- Connects a winch's drum to its shaft, and slides clear so that the drum turns freely.
- z=0 is the drum's flange face when engaged; z points away from it.
- Drum: two opposite jaws, Ø60 to Ø88, 10 high, 70° wide at mid-height, flanks undercut 8°.
- Shaft Ø39.9 with two opposite keys, 10 wide, standing to radius 25, from z=6 to 56. A Ø58 washer on the shaft ends at z=6.
- Yoke: two fingers 6 thick, from z=15.7 to 21.7, their tips 69 apart. Its arch clears Ø92.
- Stroke 14.5 mm; a fixed bushing flange stands at z=58.5.
- Torque 1,750 N m either way. Engaged by a 31 N spring, at rest.
- Wet, salty air; some grease.
- 1,000 a year.

With only 31 N to engage it, the clutch must fall home and stay there, so its two jaws copy the drum's: 70° wide, which leaves 40° of play once engaged and a window of about 35° between the tips to enter by, with the same 8° undercut that makes load draw them in.

At 37 mm mean radius each jaw carries 1,750/(2 × 0.037) = 23.6 kN. On a flank of 14 × 10 mm that is about 170 MPa. The keys are worse off: 39 kN each on 33 × 5 mm, about 240 MPa if they share evenly. I therefore use 42CrMo4, hardened, with the bore ground afterwards.

The body is turned to Ø88, 43 mm long, and stops 1 mm short of the bushing at full stroke. The jaws are hollow to Ø60, to pass over the washer. The keyways are broached right through, 10.1 mm wide. The gaps between the jaws are open to the outside, so a dovetail cutter can reach the undercuts. The yoke's groove is 6.4 mm wide, for 0.2 mm on each side of the fingers.

The model, in OpenSCAD:

```openscad
// Jaw clutch. z = 0 is the tips of the jaws.

$fn = 192;
eps = 0.01;

SHAFT_D = 40;
KEY_W = 10;
KEYWAY_TOP = 25.2;
KEYWAY_W = KEY_W + 0.1; // D10
CLUTCH_D = 88;
CLUTCH_L = 43;
JAW_BORE = 60;
JAW_H = 10;
// raked back, the jaws draw themselves in under load; they part with JAW_PLAY degrees between them
JAW_ANGLE = 70;
JAW_RAKE = 8;
JAW_PLAY = 2.8;
JAW_UNDERCUT = JAW_H / 2 * tan(JAW_RAKE);
GROOVE_D = 68;
GROOVE_AT = 15.5;
GROOVE_W = 6.4;

// Two opposed jaws that point to -z from root; seen from their tips, a gap's middle lies at the angle gap.
module jaws(root, gap) {
    half = (180 - JAW_ANGLE) / 2;
    apex = -JAW_UNDERCUT / sin(half);
    inradius = JAW_BORE * sin(half) / (1 + sin(half));
    incentre = inradius / sin(half); // from the apex
    wedge_h = JAW_H + eps;

    translate([0, 0, root])
        rotate([180, 0, 0])
            difference() {
                // reaches eps into the body
                translate([0, 0, -eps])
                    linear_extrude(JAW_H + eps)
                        difference() {
                            circle(d = CLUTCH_D);
                            circle(d = JAW_BORE);
                        }
                // scaled about its incentre, all sides of the wedge lean by JAW_RAKE
                for (angle = [gap, gap + 180])
                    rotate(angle)
                        translate([apex + incentre, 0, 0])
                            linear_extrude(wedge_h, scale = 1 - wedge_h * tan(JAW_RAKE) / inradius)
                                polygon([
                                    [-incentre, 0],
                                    for (side = [-1, 1]) [inradius, side * JAW_BORE * tan(half)]
                                ]);
            }
}

CLUTCH_JAW_GAP = 90 + JAW_ANGLE + JAW_PLAY;

r = CLUTCH_D / 2;
neck = GROOVE_D / 2;
bore = SHAFT_D / 2;

module clutch() {
    rotate_extrude()
        polygon([
            [bore, JAW_H], [r, JAW_H], [r, GROOVE_AT], [neck, GROOVE_AT], [neck, GROOVE_AT + GROOVE_W],
            [r, GROOVE_AT + GROOVE_W], [r, CLUTCH_L - 1], [r - 1, CLUTCH_L], [bore, CLUTCH_L]
        ]);
    jaws(JAW_H, CLUTCH_JAW_GAP);
}

module keyway() {
    translate([-KEYWAY_W / 2, -KEYWAY_TOP, JAW_H - eps])
        cube([KEYWAY_W, 2 * KEYWAY_TOP, CLUTCH_L]);
}

difference() {
    clutch();
    keyway();
}
```
